- Carries the left side of a tilting camera on a drone's nose.
- Datum: the tilt axis, at this part's inner face; aft, up and outboard are positive.
- Camera side: 0.5 mm inboard, behind a silicone pad. Two screws in 2.5 mm sleeves come out of it, one on the axis, one 5 mm away at 60 degrees above aft when level. Silicone washers, 4.6 mm across, press from outside.
- Tilt: level to at least 20 degrees up, stopped at both ends.
- Standoff: 5 mm across, 16 mm long, M3, axis 11.5 aft and 2.75 outboard. Floor at −13.5, upper deck at +6.5, so 2 mm is free at each end of the standoff.
- The upper deck's front edge is 8.5 aft. The lens reaches 12.5 ahead.
- Load: 20 N sideways at the axis.
- The shop can't print flexible filament. Three a year.

Softness comes from the silicone on both faces, so the cheek itself can be rigid: PETG, 2.5 mm thick, printed on its inner face. The tabs start from that same face and need no support.

The two tabs are 2 mm thick and fill the space at the standoff's ends, where the M3 screws clamp them. The rear edge is hollowed between the tabs; near them it stands about 0.2 mm from the standoff, which backs it up after a hard blow. I estimate that the pair of cheeks bears 50 N across the nose, against 40 N asked; to be tested.

The axis hole and the arc slot are 2.8 mm wide for the 2.5 mm sleeves. The slot's ends stop the tilt at 0 and 25 degrees.

The front edge reaches 13 mm ahead, 0.5 mm beyond the level lens, and then takes a flat bump first; at full tilt the lens's lower rim leads by about 1 mm. Six petal-shaped windows lighten the plate and leave spokes round the axis.

CAD program (CadQuery, mm):

```python
"""Left cheek."""

import math
import cadquery as cq

M3_CLEAR = 3.2
SLEEVE, SLEEVE_CLEAR = (2.5, 2.1), 2.8
STANDOFF_X, STANDOFF_Y, STANDOFF_D, GAP = 12.75, 51, 5, 20
PIVOT_Y, PIVOT_Z = -62.5, 13.5
CAMERA_W, CAMERA_PAD = 19, (14, 0.5)        # 19 mm micro camera with brass M2 side inserts, between two soft pads
CHEEK_T, CHEEK_EDGE, CHEEK_PLAY = 2.5, 0.7, 0.1
CHEEK_TAB_R, CHEEK_TAB_T, CHEEK_WEB = 3.2, 2, 2.6
LOCK_R, LOCK_ANGLE, TILT = 5, 60, 25        # the second screw's arc slot sets the range of tilt, which a finger sets without a key
CHEEK_FRONT, CHEEK_TOP, CHEEK_BROW, CHEEK_CHIN = -13, 12.4, 14, 10.5
CHEEK_PEAK, CHEEK_HOLLOW = 5.8, (6.7, -3)
PETAL_PITCH, PETAL_FIRST, PETALS = 39, 102, 6
PETAL_ROOT, PETAL_TIP = (3.7, 0.5), (8.6, 2)      # centre and radius of each end
CHEEK_X = CAMERA_W / 2 + CAMERA_PAD[1]
side = 1

post_at = (STANDOFF_X - CHEEK_X, -STANDOFF_Y - PIVOT_Y)
back, low, high = post_at[1] - STANDOFF_D / 2 - CHEEK_PLAY, -PIVOT_Z, GAP - PIVOT_Z     # a blow on the nose sets the back on the standoff
slot_play = math.degrees((SLEEVE_CLEAR - SLEEVE[0]) / 2 / LOCK_R)


def polar(r, angle, center=(0, 0)):
    """Point at a radius and an angle in radians about a centre."""
    return (center[0] + r * math.cos(angle), center[1] + r * math.sin(angle))


# petal: two round ends joined by their common tangents
(root_x, root_r), (tip_x, tip_r) = PETAL_ROOT, PETAL_TIP
lean = math.acos((root_r - tip_r) / (tip_x - root_x))
petal = (
    cq.Workplane("YZ")
    .moveTo(*polar(root_r, lean, (root_x, 0)))
    .lineTo(*polar(tip_r, lean, (tip_x, 0)))
    .threePointArc((tip_x + tip_r, 0), polar(tip_r, -lean, (tip_x, 0)))
    .lineTo(*polar(root_r, -lean, (root_x, 0)))
    .threePointArc((root_x - root_r, 0), polar(root_r, lean, (root_x, 0)))
    .close()
    .extrude(CHEEK_T)
)

# tab: a round end on the standoff, joined by tangents to a web on the cheek
web_low, web_high = back - CHEEK_WEB, back + STANDOFF_D


def tangent_angle(point, turn):
    """Angle on the tab's round end where the tangent from a point touches it."""
    dx, dy = point[0] - post_at[0], point[1] - post_at[1]
    return math.atan2(dy, dx) + turn * math.acos(CHEEK_TAB_R / math.hypot(dx, dy))


tab_start = tangent_angle((CHEEK_T, web_low), 1)
tab_end = tangent_angle((0, web_high), -1)
tab = (
    cq.Workplane("XY")
    .moveTo(0, web_high)
    .lineTo(0, web_low)
    .lineTo(CHEEK_T, web_low)
    .lineTo(*polar(CHEEK_TAB_R, tab_start, post_at))
    .threePointArc(
        polar(CHEEK_TAB_R, (tab_start + tab_end) / 2, post_at),
        polar(CHEEK_TAB_R, tab_end, post_at),
    )
    .close()
    .moveTo(*post_at)
    .circle(M3_CLEAR / 2)
    .extrude(CHEEK_TAB_T)
)

# arc slot for the second screw
slot_start = math.radians(LOCK_ANGLE - TILT + slot_play)
slot_end = math.radians(LOCK_ANGLE - slot_play)
slot_mid = (slot_start + slot_end) / 2
slot_r = SLEEVE_CLEAR / 2
inner, outer = LOCK_R - slot_r, LOCK_R + slot_r
slot = (
    cq.Workplane("YZ")
    .moveTo(*polar(outer, slot_start))
    .threePointArc(polar(outer, slot_mid), polar(outer, slot_end))
    .threePointArc(
        polar(slot_r, slot_end + math.pi / 2, polar(LOCK_R, slot_end)),
        polar(inner, slot_end),
    )
    .threePointArc(polar(inner, slot_mid), polar(inner, slot_start))
    .threePointArc(
        polar(slot_r, slot_start - math.pi / 2, polar(LOCK_R, slot_start)),
        polar(outer, slot_start),
    )
    .close()
    .extrude(CHEEK_T)
)

part = (
    cq.Workplane("YZ")
    .moveTo(back, high - CHEEK_TAB_T)
    .lineTo(back, high)
    .lineTo(CHEEK_PEAK + 1.8, high)
    .lineTo(CHEEK_PEAK, CHEEK_TOP)
    .lineTo(CHEEK_FRONT, CHEEK_TOP)
    .lineTo(CHEEK_FRONT, low)
    .lineTo(back, low)
    .lineTo(back, low + CHEEK_TAB_T)
    .threePointArc(CHEEK_HOLLOW, (back, high - CHEEK_TAB_T))
    .close()
    .extrude(CHEEK_T)
)
part = part.edges("|X and >Z").edges(">Y").fillet(1.5)
part = part.edges("|X and >Z").edges("<Y").fillet(CHEEK_BROW)
part = part.edges("|X and <Z").edges("<Y").fillet(CHEEK_CHIN)
part = part.faces(">X").edges("<Y").fillet(CHEEK_EDGE)

for i in range(PETALS):
    part = part.cut(petal.rotate((0, 0, 0), (1, 0, 0), PETAL_FIRST + i * PETAL_PITCH))
part = part.cut(cq.Workplane("YZ").circle(SLEEVE_CLEAR / 2).extrude(CHEEK_T)).cut(slot)

for z in (low, high - CHEEK_TAB_T):
    part = part.union(tab.translate((0, 0, z)))
if side < 0:
    part = part.mirror("YZ")

result = part
```
